A compass lid must snap shut and come free with a push of the thumb; this part does the holding. Depths count outward from a flat on the case and heights from the table: a bracket clamps the part to the flat with two M1.6 screws, 10 mm apart at height 5.7, and leaves a pocket 6 mm wide and 1 mm deep from height 2.4, open right through above 8. The part must pass a flange 2 mm deep at height 11 to 12 and hold the lid's bead, 2.2 mm deep up to 13.7, above which the lid's wall is 1.9 mm deep; a 2 mm pin crosses at depth 3.1, height 9.2. It works thousands of times, outdoors.

The bead projects only 0.3 mm, so the catch needs a long, light spring rather than a stiff hook. It is cut by laser from 0.46 mm phosphor bronze and bent, with inside radii of 1 mm, about two thicknesses, so that the strip does not crack.

A plate 15 mm wide lies under the bracket and takes its screws. Between its two legs, separated by 0.8 mm slots, a strip 5 mm wide springs from height 3. It runs up the pocket, turns out 45° between flange and crossing pin, passes the flange, then bends in 40° to hook over the bead. The last leg turns out again as a lead-in for the closing lid.

The free height to the hook is about 11.6 mm. Riding over the bead bends it roughly 0.3 mm, which takes about 3 N and 190 MPa, low enough for a long life.

The model, in FreeCAD:

```python
"""Lid catch."""

import math

import FreeCAD as App
import Part
from FreeCAD import Vector

EDGE = 0.3  # chamfers and broken edges
SCREW_HOLE = 1.8
FLANGE_Z = 11
MOUNT_W = 15
MOUNT_SCREWS = (-5, 5)
BRACKET_SCREW_Z = 5.7
CATCH_W, CATCH_T, CATCH_BEND, CATCH_ROOT_Z, CATCH_SLOT = 5, 0.46, 1, 3, 0.8
CATCH_LEGS = [(7.6, 0), (4, 45), (1.6, 0), (2.1, -40), (1.8, 40)]  # spring, under and past the flange, hook, lead-in
STEM_Z = 1


def span(x0, x1, y0, y1):
    """A rectangle of the catch's sheet."""
    return Part.makeBox(x1 - x0, y1 - y0, CATCH_T, Vector(x0, y0, 0))


def step(point, length, slope):
    """The point at a distance along a slope."""
    angle = math.radians(slope)
    return point + Vector(length * math.cos(angle), 0, length * math.sin(angle))


def strip_side(start, legs, thickness, bend):
    """The side view of a bent strip whose first leg lies on z = 0."""
    radius = bend + thickness / 2
    corner = Vector(start, 0, thickness / 2)
    middle = [(corner, legs[0][1])]  # points of the middle line, with its slope there
    for (length, slope), (_, following) in zip(legs, legs[1:]):
        corner = step(corner, length, slope)
        turn = following - slope
        trim = radius * math.tan(math.radians(abs(turn) / 2))
        arc_start = step(corner, -trim, slope)
        arc_middle = step(arc_start, 2 * radius * math.sin(math.radians(abs(turn) / 4)), slope + turn / 4)
        arc_end = step(corner, trim, following)
        middle += [(arc_start, slope), (arc_middle, slope + turn / 2), (arc_end, following)]
    length, slope = legs[-1]
    middle.append((step(corner, length, slope), slope))

    lower = [step(point, -thickness / 2, slope + 90) for point, slope in middle]
    upper = [step(point, thickness / 2, slope + 90) for point, slope in middle]
    edges = []
    end = upper[0]
    for rim in (lower, upper[::-1]):
        edges.append(Part.LineSegment(end, rim[0]).toShape())
        for i in range(1, len(rim) - 1, 3):
            edges.append(Part.LineSegment(rim[i - 1], rim[i]).toShape())
            edges.append(Part.Arc(rim[i], rim[i + 1], rim[i + 2]).toShape())
        edges.append(Part.LineSegment(rim[-2], rim[-1]).toShape())
        end = rim[-1]
    return Part.Face(Part.Wire(edges))


def catch_plate(tip):
    """A plate for the bracket's screws, and the spring between its two legs; x is the height on the case."""
    slot = span(CATCH_ROOT_Z, FLANGE_Z, -CATCH_W / 2 - CATCH_SLOT, CATCH_W / 2 + CATCH_SLOT)
    spring = span(STEM_Z, tip, -CATCH_W / 2, CATCH_W / 2)
    screws = [Part.makeCylinder(SCREW_HOLE / 2, CATCH_T, Vector(BRACKET_SCREW_Z, y, 0)) for y in MOUNT_SCREWS]
    plate = span(STEM_Z, FLANGE_Z - EDGE, -MOUNT_W / 2, MOUNT_W / 2)
    plate = plate.cut(slot).fuse(spring).removeSplitter()
    upright = [edge for edge in plate.Edges if abs(edge.tangentAt(edge.FirstParameter).z) > 0.99]
    return plate.makeFillet(EDGE, upright).cut(screws)


side = strip_side(STEM_Z, CATCH_LEGS, CATCH_T, CATCH_BEND)
strip = side.translated(Vector(0, -CATCH_W / 2, 0)).extrude(Vector(0, CATCH_W, 0))
catch = catch_plate(BRACKET_SCREW_Z).fuse(strip).removeSplitter()

result = catch
Part.show(result)
```
